A rope-hung camera dolly is balanced by moving a horizontal beam up or down two uprights, then clamping it. Design the piece that ends the beam; we need 20 a year, two per dolly.

Datum: the beam's axis where it meets the upright's flat inner face, 40 mm wide. The beam is 40 × 40 × 2 mm square tube and stops 10 mm short of that face. M5 screws enter it from front and back, 17 mm in from its end and 12 mm above and below the axis.

Two clamps round the upright pull on your piece with M5 screws, 33 and 93 mm above the axis and 25 mm to either side. Each clamp is 14 mm high. A safety bolt's head on the upright, lower edge 115 mm up, must catch your piece after 15 mm of rise. The washer of that bolt's nut, on the upright's outer face, reaches down to 114 mm. Each beam end carries 270 N, outdoors.

The piece must fill the tube's end, slide on the upright and take clamp screws. I mill it in one from 6061, so no joint lies between plug and plate, and anodise it against rain.

The plate is 60 mm wide, to hold screws 25 mm off centre, and 10 mm thick, which fills the gap and gives the M5 threads two diameters. It runs from 20 mm below the axis to 100 mm above. That top edge meets the safety bolt's head after 15 mm. With its screws at the 93 mm you ask for, the upper clamp would also end at 100 mm and strike the nut's washer after 14 mm, so the clamp's screws would take the catch instead of the plate. I therefore set the upper pair of threads 2 mm lower, at 91 mm above the axis. That departs from your brief, so you must agree to it. The upper clamp then ends at 98 mm and clears the washer by 1 mm when the plate is caught. Both clamps lie within the plate's height, 58 mm apart, and keep the beam from tipping.

The plug is 35.7 mm square for the tube's 36 mm bore and 30 mm long, with a 1 mm chamfer to lead it in. The tolerances of drawn tube can use up that 0.3 mm of play, so I measure the bore of each batch and mill the plug 0.3 mm smaller. An 18 mm hole takes weight out of its core. The side threads sit 12 mm off the axis, so they pass outside that hole's 9 mm radius.

The part in CadQuery (millimetres):

```python
"""Slide plate."""

import math
import cadquery as cq

PITCH = {3: 0.5, 4: 0.7, 5: 0.8, 6: 1.0}
TUBE = 40
WALL = 2
PLUG_PLAY = 0.3
PLUG_LEAD = 1
PLUG = TUBE - 2 * WALL - PLUG_PLAY
TUBE_SCREWS = [(17, -12), (17, 12)]  # from a tube's end, across it
CORE_D = 18
SLIDE_T, SLIDE_W, SLIDE_H, SLIDE_PLUG_L = 10, 60, 120, 30
STRAP_SCREW_Y = 25
STRAP_Z = (33, 91)  # the upper clamp stays clear of the safety bolt's washer until the plate is caught


def drill_point(d, tip=140):
    """Length of the drill's point at the end of a blind hole."""
    return d / 2 / math.tan(math.radians(tip / 2))


def tapped_hole(d, depth, face):
    """A blind tapped hole down from y = face, drilled two pitches deeper than the thread."""
    drill = d - PITCH[d]
    end = face - depth - 2 * PITCH[d]
    return (
        cq.Workplane("XY")
        .polyline([
            (0, face),
            (d / 2, face),
            (d / 2, face - depth),
            (drill / 2, face - depth),
            (drill / 2, end),
            (0, end - drill_point(drill)),
        ])
        .close()
        .revolve(360, (0, 0, 0), (0, 1, 0))
    )


def tube_plug(length):
    """A plug for a tube's end, relieved at its corners and chamfered at its tip."""
    return (
        cq.Workplane("YZ", origin=(-SLIDE_T, 0, 0))
        .rect(PLUG, PLUG)
        .extrude(-length)
        .edges("|X")
        .chamfer(PLUG_LEAD)
        .faces("<X")
        .chamfer(PLUG_LEAD)
    )


def make_slide_plate():
    part = (
        cq.Workplane("YZ", origin=(0, 0, (SLIDE_H - TUBE) / 2))
        .rect(SLIDE_W, SLIDE_H)
        .extrude(-SLIDE_T)
        .edges("|X")
        .fillet(4)
        .union(tube_plug(SLIDE_PLUG_L))
    )

    screw = tapped_hole(5, 9.2, PLUG / 2)
    for a, b in TUBE_SCREWS:
        hole = screw.translate((-SLIDE_T - a, 0, b))
        part = part.cut(hole).cut(hole.mirror("XZ"))

    strap_screws = (
        cq.Workplane("YZ")
        .pushPoints([(y, z) for z in STRAP_Z for y in (-STRAP_SCREW_Y, STRAP_SCREW_Y)])
        .circle(5 / 2)
        .extrude(-SLIDE_T)
    )
    core = (
        cq.Workplane("XY")
        .polyline([
            (-SLIDE_T - SLIDE_PLUG_L, 0),
            (-SLIDE_T - SLIDE_PLUG_L, CORE_D / 2),
            (-SLIDE_T, CORE_D / 2),
            (-SLIDE_T + drill_point(CORE_D), 0),
        ])
        .close()
        .revolve(360, (0, 0, 0), (1, 0, 0))
    )
    return part.cut(strap_screws).cut(core)


result = make_slide_plate()
```
